Inside a tilting camera head, three modules need one common carrier, so that they can be aligned on the bench and dropped in together. 150 a year.

Datum: the tilt axis at the head's centre plane; x along the line of sight, y sideways, z up.
- Base: four spacers with 14 mm flanges, tops at z 108, M5 threads below, at x −62 and 18, y ±12.
- Modules, each with a flat side at y 25 and two M3 threads (x, z): zoom camera, 300 g, (54, 128) and (110, 156); thermal camera, 260 g, (57, 193) and (87, 217); encoder, 70 g, (−42, 133) and (−6, 177). Both cameras are 50 mm wide and centred on y 0.
- Room: x up to 135; y ±34 below z 143. The roof's inside slopes from z 226 at x −75 to z 240 at x 40.

The head tilts from −30 to +85 degrees. Allow 5 g. Both cameras must keep their aim within 0.1 degrees.

All three modules offer a flat side in the same plane, so one upright wall can carry them. The sled is an L in 2 mm 5052: laser-cut, with one bend. Its holes are cut in the flat in one go, and those for the modules are 3.4 mm, so each camera can be aligned before its screws are tightened.

The wall's face lies at y 25. As the head tilts, gravity turns within the wall's own plane, where even thin sheet is stiff, so the cameras hardly nod. But their weight acts 26 mm beside the middle of the sheet, and so it also twists the wall and turns the aim sideways. This is worst at 85 degrees: 66 N mm from the thermal camera, 96 mm above the base, and 77 N mm from the zoom camera, 33 mm above it. Taken as a strip of its least width, 92 mm, the wall has a torsion constant of 92 × 2³ / 3 = 245 mm⁴. With G = 26 000 MPa the thermal camera turns by (66 × 96 + 77 × 33) / (26 000 × 245) = 0.0014 rad, or 0.08 degrees. That is within the 0.1 allowed, but with little to spare, so the sheet must not be made thinner.

The base is 203 mm long, from x −75 to 128, and lies on the four spacers with 5.5 mm holes. The clearance lets the cameras be lined up before tightening.

The wall reaches z 228 at the front, behind the thermal camera. At the rear that height would hit the roof, at z 226, so the wall drops to z 192 behind x 0 and rises at 45 degrees between.

CAD program (FreeCAD, mm):

```python
"""Sled."""

import math

import FreeCAD as App
import Part
from FreeCAD import Vector

Y = Vector(0, 1, 0)
Z = Vector(0, 0, 1)
CLEAR = {3: 3.4, 4: 4.5, 5: 5.5, 6: 6.6, 8: 9}
SHEET_T = 2  # thickness of the sheet
WINDOWS = {"glass": (142, 54), "germanium": (205, 42)}
CRADLE_BOLTS = [(x, y) for x in (-62, 18) for y in (-12, 12)]
SLED_Z, SLED_X, SLED_Y, SLED_TOP, SLED_LOW = 108, (-75, 128), 25, 228, 192
ZOOM_X = 82
THERMAL_X = 72
CODER_AT = (-24, 155)
SLED_BOLTS = [(ZOOM_X + u, WINDOWS["glass"][0] + v) for u, v in ((-28, -14), (28, 14))] + [(THERMAL_X + u, WINDOWS["germanium"][0] + v) for u, v in ((-15, -12), (15, 12))] + [(CODER_AT[0] + u, CODER_AT[1] + v) for u, v in ((-18, -22), (18, 22))]


def bore(d, depth, point, way=Z):
    """A plain hole of a given depth below a point on the face that looks along `way`."""
    return Part.makeCylinder(d / 2, depth, point, way * -1)


def folded(wall, base, thickness, start, end):
    """Sheet bent along the middle lines y = wall and z = base, with an inside radius of one thickness."""
    bend_y, bend_z = wall - 1.5 * thickness, base + 1.5 * thickness

    def bend(radius):
        """The start, middle and end of the bend, from the base to the wall."""
        s = radius * math.sqrt(0.5)
        return (
            Vector(start, bend_y, bend_z - radius),
            Vector(start, bend_y + s, bend_z - s),
            Vector(start, bend_y + radius, bend_z),
        )

    inner, outer = bend(thickness), bend(2 * thickness)
    base_low = Vector(start, -SLED_Y, base - thickness / 2)
    base_high = Vector(start, -SLED_Y, base + thickness / 2)
    wall_out = Vector(start, wall + thickness / 2, SLED_TOP)
    wall_in = Vector(start, wall - thickness / 2, SLED_TOP)
    profile = Part.Wire([
        Part.LineSegment(base_low, outer[0]).toShape(),
        Part.Arc(*outer).toShape(),
        Part.LineSegment(outer[2], wall_out).toShape(),
        Part.LineSegment(wall_out, wall_in).toShape(),
        Part.LineSegment(wall_in, inner[2]).toShape(),
        Part.Arc(*reversed(inner)).toShape(),
        Part.LineSegment(inner[0], base_high).toShape(),
        Part.LineSegment(base_high, base_low).toShape(),
    ])
    return Part.Face(profile).extrude(Vector(end - start, 0, 0))


wall, base = SLED_Y + SHEET_T / 2, SLED_Z + SHEET_T / 2
sled = folded(wall, base, SHEET_T, *SLED_X)

# the wall steps down under the roof's slope
step = [(SLED_X[0], SLED_LOW), (0, SLED_LOW), (SLED_TOP - SLED_LOW, SLED_TOP), (SLED_X[0], SLED_TOP)]
outline = Part.makePolygon([Vector(x, -2 * SLED_Y, z) for x, z in step + step[:1]])
sled = sled.cut(Part.Face(outline).extrude(Y * (4 * SLED_Y)))

holes = [bore(CLEAR[5], SHEET_T, Vector(x, y, SLED_Z + SHEET_T)) for x, y in CRADLE_BOLTS]
holes += [bore(CLEAR[3], SHEET_T, Vector(x, SLED_Y + SHEET_T, z), Y) for x, z in SLED_BOLTS]
sled = sled.cut(holes)

result = sled.removeSplitter()
Part.show(result)
```
